A laboratory sampler keeps its syringe in a bay under a fixed hood. Design the cover that closes the bay's front and comes off for a syringe change while the hood stays on. x runs forward, y from the near side, z up from the bench.

- Above: a fixed flange with its underside at z 268. Two headed studs hang from it at x 159, y 30 and 190; necks 2.5 mm across and 1.7 long, heads 4.5.
- Below: a drip tray whose back leans 16° rearward. It has M3 threads square to that back, at y 20 and 205. The cover's outer face should lie on the plane through x 200 at z 146, 1.5 mm in front of the back, so that drips land in the tray. The threads' axes cross that plane at z 158.
- The tray's floor is at z 146. Its near rim (y 9–10) reaches z 152, and a bar from y 211 reaches z 153.
- The hood's near wall has its inside at y 1.5. The bay must be covered to y 210. Beyond it, a bearing housing under the fixed flange begins at y 214.6.
- Handling loads only; solvent drips.
- 400 a year.

The cover has to leave forwards, because the hood blocks the way up. I use 1.5 mm DC01 steel, laser-cut with two bends and powder coated against drips. About 0.08 mm of powder on each face and as much over-thickness in the sheet would make 1.74 mm, too much for stud necks 1.7 mm long, so the top flange is masked round its slots.

The face leans 16° from z 149 to 249, then stands upright to z 268, where a flange turns back under the fixed one. Two 2.8 mm slots, open to the rear, slide round the 2.5 mm stud necks. The studs carry the top, and two M3 screws through 3.4 mm holes hold the foot. With those out, the cover slides off.

It spans y 2 to 214, which leaves 0.5 mm to the hood's wall and 0.6 mm to the bearing housing. The foot ends 2.6 mm above the tray's floor, in front of the tray's back, so liquid running down the face within the tray's rim drips into the tray. Both lower corners are cut away to clear the rim and the bar, the far one by 5.5 mm along the slope.

The 7 mm of face from y 2 to 9 stand outside the rim, and off a level cut liquid there would drip past the tray. So the near corner's cut slants, from 5.5 mm up the slope at y 11 to 12 mm at y 2, and its edge leads the liquid into the tray.

CAD program (CadQuery, mm):

```python
"""Tower face."""

import math
import cadquery as cq

SKIN = 1.5
FRAME = 2
THIN = 1
HOOD_KNEE = 249
BULKHEAD_TOP = 270
FACE_FOOT, FACE_TILT, FACE_END, FACE_LOW = 200, 16, 214, 149
FACE_STUDS = [(159, y) for y in (30, 190)]
FACE_SLOT = 2.8
FACE_SCREW_Y, FACE_SCREW_Z = (20, 205), 158
TRAY_Y = (9, 321)
TRAY_UNDER = 145
TRAY = TRAY_UNDER + THIN
BAR_BOX = (200.5, 211, 253.5, 222)
CLEAR = {2: 2.4, 3: 3.4, 4: 4.5}
FAR = (0, 1, 0)


def face_x(z):
    """The outside of the tower's sloping face at height z."""
    return FACE_FOOT - (z - TRAY) * math.tan(math.radians(FACE_TILT))


FACE_OUT = (math.cos(math.radians(FACE_TILT)), 0, math.sin(math.radians(FACE_TILT)))


def face_plane(z):
    """The sloping face's outside, with x along the tower's y and the origin at height z."""
    return cq.Plane(origin=(face_x(z), 0, z), xDir=FAR, normal=FACE_OUT)


def bend(x, z):
    """Selects the edge along y at x, z."""
    return cq.selectors.NearestToPointSelector((x, (2 + FACE_END) / 2, z))


knee, top = face_x(HOOD_KNEE), BULKHEAD_TOP - FRAME
inner_knee = (knee - SKIN, HOOD_KNEE - SKIN * math.tan(math.radians(FACE_TILT / 2)))
inner_top = (knee - SKIN, top - SKIN)
rim = TRAY_Y[0] + 2 * THIN

# the bent sheet
result = (
    cq.Workplane("XZ", origin=(0, 2, 0))
    .polyline([
        (face_x(FACE_LOW), FACE_LOW),
        (knee, HOOD_KNEE),
        (knee, top),
        (150, top),
        (150, top - SKIN),
        inner_top,
        inner_knee,
        (face_x(FACE_LOW) - SKIN * FACE_OUT[0], FACE_LOW - SKIN * FACE_OUT[2]),
    ])
    .close()
    .extrude(-(FACE_END - 2))
)
result = result.edges(bend(knee, HOOD_KNEE)).fillet(SKIN)
result = result.edges(bend(*inner_knee)).fillet(2 * SKIN)
result = result.edges(bend(knee, top)).fillet(2 * SKIN)
result = result.edges(bend(*inner_top)).fillet(SKIN)

# screw holes in the sloping face
result = (
    result.copyWorkplane(cq.Workplane(face_plane(FACE_SCREW_Z)))
    .pushPoints([(y, 0) for y in FACE_SCREW_Y])
    .circle(CLEAR[3] / 2)
    .cutBlind(-SKIN)
)

# open slots for the studs
result = (
    result.copyWorkplane(cq.Workplane("XY", origin=(0, 0, top)))
    .pushPoints([(x - 10, y) for x, y in FACE_STUDS])
    .slot2D(20 + FACE_SLOT, FACE_SLOT)
    .cutBlind(-SKIN)
)

# over the tray's rim, with a slant that leads drips into the tray, and over its bar
result = (
    result.copyWorkplane(cq.Workplane(face_plane(FACE_LOW)))
    .polyline([(2, 0), (2, 12), (rim, 5.5), (rim, 0)])
    .close()
    .moveTo(BAR_BOX[1] - 0.5, 0)
    .rect(FACE_END - BAR_BOX[1] + 0.5, 5.5, centered=False)
    .cutBlind(-SKIN)
)
```
